We want a white face between the LEDs and the clear lens of a floodlight, to hide the circuit board and throw stray light forward. The space is 2 mm deep, board to lens; the lens holds the part down.

Datum: middle of the 140.6 x 46.8 mm light field. An arc of radius 21.2 mm about (0, -28.9) cuts into its lower edge. Ten rows of twelve LEDs, each 2.8 x 3.5 mm at 3.3 mm pitch, lie at x ±45.3 with y 13.1, 4.3, -4.5 and -13.3, and at x 0 with y 13.1 and 4.3. Chip resistors under 0.7 mm high stand midway between rows, and also 4.4 mm above the top row and below the bottom row of each column.

Lens screws pass in rubber-topped posts 3.8 mm wide at (0, -5.7), (±19.3, 21.1), (±61.5, 21.1), (±30.6, -21) and (±61.5, -21), each joined to the nearest edge.

The board may reach 80 °C. 100,000 a year.

The part fills the 2 mm between board and lens, so the lens can clamp it without screws of its own. White polycarbonate keeps its shape at 80 °C and reflects well from a polished injection mould.

Each row of LEDs is 39.1 mm long and 3.5 mm wide. Its slot is 40.6 x 4.1 mm at the board, which leaves 0.3 mm along the sides. The slot's walls lean out by 10°, so they turn side light forward and also release from the mould. Between neighbouring slots 4 mm of white face remains at the front.

Pockets in the back, 26 x 2.4 mm and 0.75 mm deep, clear the resistors on both sides of each row. Nine notches 4.2 mm wide fit round the screw posts and locate the part.

The front has a shallow panel round the rows, 136 x 35 mm and 0.25 mm deep, which follows the arc.

The part in CadQuery (millimetres):

```python
"""Reflector. The origin lies 29.8 mm above the middle of the light field (+y is up); z = 0 is the back, on the LED board."""

import cadquery as cq

FIELD_W, FIELD_H, FIELD_Y, FIELD_R, ARCH_Y, ARCH_R = 140.6, 46.8, -29.8, 4, -58.7, 21.2
NOTCH_W = 4.2
SUNK_W, SUNK_H, SUNK_ARCH_R, SUNK_DEPTH = 136, 35, 26.5, 0.25  # the reflector's shallow panel round the rows
LENS_SCREWS = [(0, -35.5)] + [(s * x, y) for x, y in ((19.3, -8.7), (61.5, -8.7), (30.6, -50.8), (61.5, -50.8)) for s in (-1, 1)]
ROW_PITCH = 8.8
ROW_Y = -16.7
COLUMN_X = 45.3
SLOT_W = 40.6
SLOT_H = 4.1
LED_ROWS = [(c * COLUMN_X, ROW_Y - r * ROW_PITCH) for c in (-1, 0, 1) for r in range(4 if c else 2)]
RESISTOR_ROWS = [(c * COLUMN_X, ROW_Y + (0.5 - r) * ROW_PITCH) for c in (-1, 0, 1) for r in range(5 if c else 3)]
REFLECTOR_T = 2


def rounded(width, depth, radius):
    return cq.Sketch().rect(width, depth).vertices().fillet(radius)


def arched(width, height, arch_radius, corner_radius, z, thickness):
    """A rounded plate with an arch cut into its lower side."""
    arch = cq.Workplane("XY", origin=(0, ARCH_Y, z)).circle(arch_radius).extrude(thickness)
    return (
        cq.Workplane("XY", origin=(0, FIELD_Y, z))
        .rect(width, height)
        .extrude(thickness)
        .cut(arch)
        .edges("|Z")
        .fillet(corner_radius)
    )


def ears(width, length):
    """A tongue from each lens screw outward to the rim."""
    centres = [(x, y + (length if y > FIELD_Y else -length) / 2) for x, y in LENS_SCREWS]
    return cq.Workplane("XY").pushPoints(centres).slot2D(length + width, width, 90).extrude(REFLECTOR_T)


def at_points(tool, points):
    """Copies of a tool at the given points."""
    return cq.Workplane("XY").pushPoints(points).eachpoint(lambda loc: tool.val().moved(loc))


# the arched outline of the light field, with notches at the nine screws
reflector = arched(FIELD_W, FIELD_H, ARCH_R, FIELD_R, 0, REFLECTOR_T).cut(ears(NOTCH_W, 6))

# LED slots, widening towards the top
slot = cq.Workplane("XY").placeSketch(rounded(SLOT_W, SLOT_H, 0.4)).extrude(REFLECTOR_T, taper=-10)
reflector = reflector.cut(at_points(slot, LED_ROWS))

reflector = reflector.cut(arched(SUNK_W, SUNK_H, SUNK_ARCH_R, 2, REFLECTOR_T - SUNK_DEPTH, SUNK_DEPTH))

# room for the ballast resistors
pocket = cq.Workplane("XY").placeSketch(rounded(26, 2.4, 0.5)).extrude(0.75)
reflector = reflector.cut(at_points(pocket, RESISTOR_ROWS))

result = reflector
```
